This part holds the wearer's limb in a below-knee bathing leg and passes the load to the shin. 600 a year, no two alike; sizes are the reference wearer's.

Heights are above the ground:
- Limb in its liner: 112 × 98 mm at 404 mm, 99 × 88 mm at 340 mm, ending at 300 mm. It bears pressure under the kneecap (434 mm) and beside the shin bone (372 mm), not on its crest.
- The knee must bend: edge below 480 mm front and rear, 530 mm at the sides.
- At 270 mm, on an axis leaning back 3.5°, a 50 mm square titanium plate with a 29 mm central hollow meets it. Four M6 screws on a 36 mm square clamp 15 mm of it, with 23 kN, to a 51 mm nut plate inside. An M12 valve passes the centre. The nut plate's O-ring lies on the floor, round all five holes. On the nut plate lies a foam pad, 68 mm wide at its top and 19 mm high at its rim, dished to 11 mm under the limb's end.
- A soft sleeve seals round it at 456 mm, with a bead inside that measures 126 × 109 mm before it is stretched on.
- 1334 N with 130 N m; airtight; sea water.

Each socket comes from one scan and is made once, so it is printed from PA12 powder and needs no tool. A sealing coat makes the print airtight, and the nut plate's O-ring, pressed on the coated floor, keeps air from leaking through the five holes.

The wall is 4 mm. At 340 mm the section modulus is about 29,500 mm³: 130 N m gives 4.4 MPa, and the weight 1.1 MPa more. Below that the wall thickens toward the floor.

The 15 mm floor is squeezed between the plates. A 2 mm fillet eases its corner, where the load turns into the wall. A tapered spigot, 2 mm high, centres the plate by its hollow, with 0.3 mm of play for the print's scatter. Holes are 6.6 mm for the screws and 13 mm for the valve.

The wall is pressed in by about 4 mm either side of the kneecap's tendon and 3.5 mm beside the shin bone, whose crest stays free. These dents stop below the smooth ring where the sleeve seals. The edge is rounded, and a bead 1.2 mm high outside it closes the gap to the sleeve.

CAD program (CadQuery, mm):

```python
"""Socket. Its top follows the inside of the sleeve, whose rows run on down to a cuff over the rubber shell of the foot."""

import math
import cadquery as cq

ankle_centre = (78, 0, 50)  # the leaning axis starts here
pylon_lean = 3.5  # top rearward
dome_to_dome = 224
bolt_square = 36
socket_dome_base = 4
plate_screw_hole = 6.6
hollow_d = 29
floor_thickness, floor_fillet_r = 15, 2
spigot_height, spigot_taper = 2, 10  # under the floor; it centres the titanium plate by its hollow
print_play = 0.3  # more than the print strays
anchor_size, anchor_thickness = 51, 5  # the anchor is the nut plate
pad_size = 68
pad_corner_r = 30
pad_top = 24
pad_floor = 11
valve_d = 12
valve_play = 1
sleeve_rows = [
    (535, 14, 134, 51, 3, 3), (502, 7, 135, 56, 3, 3), (470, -3, 131, 59, 3, 3), (438, -15, 123, 59, 3.5, 3),
    (404, -21, 114, 58, 6, 3), (360, -15, 111, 56, 6, 3), (312, -6, 108, 54, 6, 3.5), (262, 3, 103, 49, 6, 4),
    (215, 9, 99, 42, 6, 5.5), (176, 11, 97, 37, 6, 5.5), (145, 13, 96, 34, 5, 4),
]
stockinette_top = 444
ring_points, ring_start = 24, 60
shin_crest = 0.06  # a section is narrower at the shin than at the calf
brim_line, brim_radii = [(-30, 467), (12, 472), (63, 557), (124, 476), (145, 456)], (14, 44, 60)
socket_rows = [(434, -9, 116, 54, 2), (404, -11, 109, 53, 2), (372, -8, 108, 51, 2), (340, -1, 106, 48, 2), (314, 7, 103, 44, 2.1),
               (295, 17, 99, 40, 2.6), (280, 28, 96, 34, 3.7), (264, 39, 90, 26, 6)]
room_rows = [(322, 12, 99, 40), (313, 20, 97, 37), (305, 31, 93, 31)]  # the wall thickens toward the anchor
bearing_dents = [(434, 0, 14, 20, 2), (434, 35, 14, 20, 4), (434, -35, 14, 20, 4),  # the bar under the kneecap
                 (372, 50, 26, 24, 3.5), (372, -50, 26, 24, 3.5)]  # beside the shin bone, whose crest stays free
socket_wall = 4
socket_drop, socket_edge_r = 4, 1.2  # its rounded brim lies under the sleeve's edge
brim_bead_width, brim_bead_height = 4, 1.2  # a bead runs round the outside of the brim, and closes the gap to the sleeve


def sin(degrees):
    return math.sin(math.radians(degrees))


def cos(degrees):
    return math.cos(math.radians(degrees))


lower_dome = cq.Location(ankle_centre, (0, 1, 0), -pylon_lean)
socket_end = lower_dome * cq.Location((0, 0, dome_to_dome - socket_dome_base))
anchor_place = socket_end * cq.Location((0, 0, floor_thickness))
bed_size = anchor_size + 2 * (floor_fillet_r - print_play)  # the fillet begins under the anchor's broken edge


def refined(rows):
    """The rows, with one more on a smooth curve between each two."""
    beyond = lambda a, b: [2 * u - v for u, v in zip(a, b)]
    long = [beyond(rows[0], rows[1]), *rows, beyond(rows[-1], rows[-2])]
    middles = [tuple((9 * (b + c) - a - d) / 16 for a, b, c, d in zip(*long[k : k + 4])) for k in range(len(rows) - 1)]
    return [row for pair in zip(rows, middles) for row in pair] + [rows[-1]]


ring_angles = [ring_start + 360 * j / ring_points for j in range(ring_points)]
sleeve_sections = refined(sleeve_rows)


def leg_ring(z, rear, front, half, fullness=2):
    """Points round the leg, on a level ring."""
    reach = lambda a: (abs(cos(a)) ** fullness + abs(sin(a)) ** fullness) ** (-1 / fullness)
    return [cq.Vector((rear + front) / 2 + (front - rear) / 2 * reach(a) * cos(a),
                      half * reach(a) * sin(a) * (1 - shin_crest * cos(a)), z) for a in ring_angles]


def inset(rings, depth):
    """Rings, from the top down, moved into the wall by depth(ring, point)."""
    moved = []
    for i, ring in enumerate(rings):
        above, below = rings[max(i - 1, 0)], rings[min(i + 1, len(rings) - 1)]
        row = []
        for j, point in enumerate(ring):
            up = sum((step.normalized() for step in (above[j] - point, point - below[j]) if step.Length), cq.Vector())
            inward = (up if i else cq.Vector(0, 0, 1)).cross(ring[(j + 1) % ring_points] - ring[j - 1]).normalized()
            row.append(point + inward * depth(i, j))
        moved.append(row)
    return moved


def sleeve_wall(i, j):
    rear, front = sleeve_sections[i][-2:]
    return rear + (front - rear) * (1 + cos(ring_angles[j])) / 2


def sleeve_rings(over_mandrel):
    """A surface so far over the sleeve's inside."""
    return inset([leg_ring(*row[:4]) for row in sleeve_sections], lambda i, j: sleeve_wall(i, j) - over_mandrel)


def hoop(points):
    return cq.Wire.assembleEdges([cq.Edge.makeSpline(points, periodic=True, parameters=list(range(len(points) + 1)))])


def above_brim(grow=0.0):
    """All that lies above the brim line with its round corners, seen from the side, or within grow of it."""
    top = sleeve_rows[0][0] + 30
    profile = cq.Workplane("XZ").moveTo(*brim_line[0])
    for before, point, after, radius in zip(brim_line, brim_line[1:], brim_line[2:], brim_radii):
        corner = cq.Vector(*point)
        back = (cq.Vector(*before) - corner).normalized()
        onward = (cq.Vector(*after) - corner).normalized()
        length = radius / math.tan(back.getAngle(onward) / 2)
        start, end = corner + back * length, corner + onward * length
        profile = profile.lineTo(start.x, start.y).tangentArcPoint((end.x, end.y), relative=False)
    profile = profile.lineTo(*brim_line[-1]).lineTo(brim_line[-1][0], top).lineTo(brim_line[0][0], top).close()
    if grow:
        profile = profile.offset2D(grow)
    return profile.extrude(100, both=True)


def bolt_plate(size):
    """A square whose round corners are centred on the four screws."""
    return cq.Sketch().rect(size, size).vertices().fillet((size - bolt_square) / 2)


def pad_body():
    """The pad before it is dished: from the anchor's top it widens into the socket's room."""
    pad_outline = cq.Sketch().rect(pad_size, pad_size).vertices().fillet(pad_corner_r)
    return (
        cq.Workplane()
        .placeSketch(
            bolt_plate(bed_size).moved(cq.Location((0, 0, anchor_thickness))),
            pad_outline.moved(cq.Location((0, 0, pad_top))),
        )
        .loft(ruled=True)
    )


def anchor_bed():
    """The room in the socket's end for pad and anchor, filleted at the floor, and the holes for screws and valve."""
    holes = (
        cq.Workplane(origin=(0, 0, -1.5 * floor_thickness))
        .circle((valve_d + valve_play) / 2)
        .rarray(bolt_square, bolt_square, 2, 2)
        .circle(plate_screw_hole / 2)
        .extrude(2 * floor_thickness)
    )
    return (
        pad_body()
        .faces(">Z").wires().toPending().extrude(pad_floor)
        .faces("<Z").wires().toPending().extrude(-anchor_thickness)
        .faces("<Z").edges().fillet(floor_fillet_r)
        .union(holes)
    )


def dent_depth(height, angle):
    """The dents end under the land that the sleeve's bead seals on."""
    return (height < stockinette_top) * sum(depth * math.exp(-((height - z) / high) ** 2 - (((angle - bearing + 180) % 360 - 180) / wide) ** 2)
                                            for z, bearing, high, wide, depth in bearing_dents)


plain = [ring for ring in sleeve_rings(-print_play) if ring[0].z > stockinette_top] + [leg_ring(*row) for row in refined(socket_rows)]
outside = inset(plain, lambda i, j: dent_depth(plain[i][j].z, ring_angles[j]))
inside = [ring for ring in inset(outside, lambda i, j: socket_wall) if ring[0].z > room_rows[0][0] + 15] + [leg_ring(*row) for row in room_rows]
grown = inset(outside, lambda i, j: -brim_bead_height)[:-1] + outside[-1:]
beaded, cup, room = (cq.Solid.makeLoft([hoop(ring) for ring in rings]) for rings in (grown, outside, inside))
top, brim_zone = (above_brim(grow).translate((0, 0, -socket_drop)) for grow in (0, brim_bead_width))
bed = anchor_bed().val().moved(anchor_place)
end_plane = cq.Plane(socket_end)

socket = cq.Workplane(obj=beaded).cut(top).cut(room)
brim = [edge for face in socket.faces().vals() if face.BoundingBox().zmin > socket_rows[0][0] for edge in face.Edges()]
brim_edges = [edge for edge in brim if edge.Length() > 2 * socket_wall and sum(edge.isSame(other) for other in brim) == 1]
socket = socket.newObject(brim_edges).fillet(socket_edge_r)
socket = socket.cut(cq.Workplane(end_plane).rect(200, 200).extrude(-50))
socket = socket.intersect(cq.Workplane(obj=cup).union(brim_zone))  # the bead is left at the brim only
spigot = cq.Workplane(end_plane).circle(hollow_d / 2 - print_play).extrude(-spigot_height, taper=spigot_taper)
socket = socket.union(spigot).cut(bed)

result = socket
```
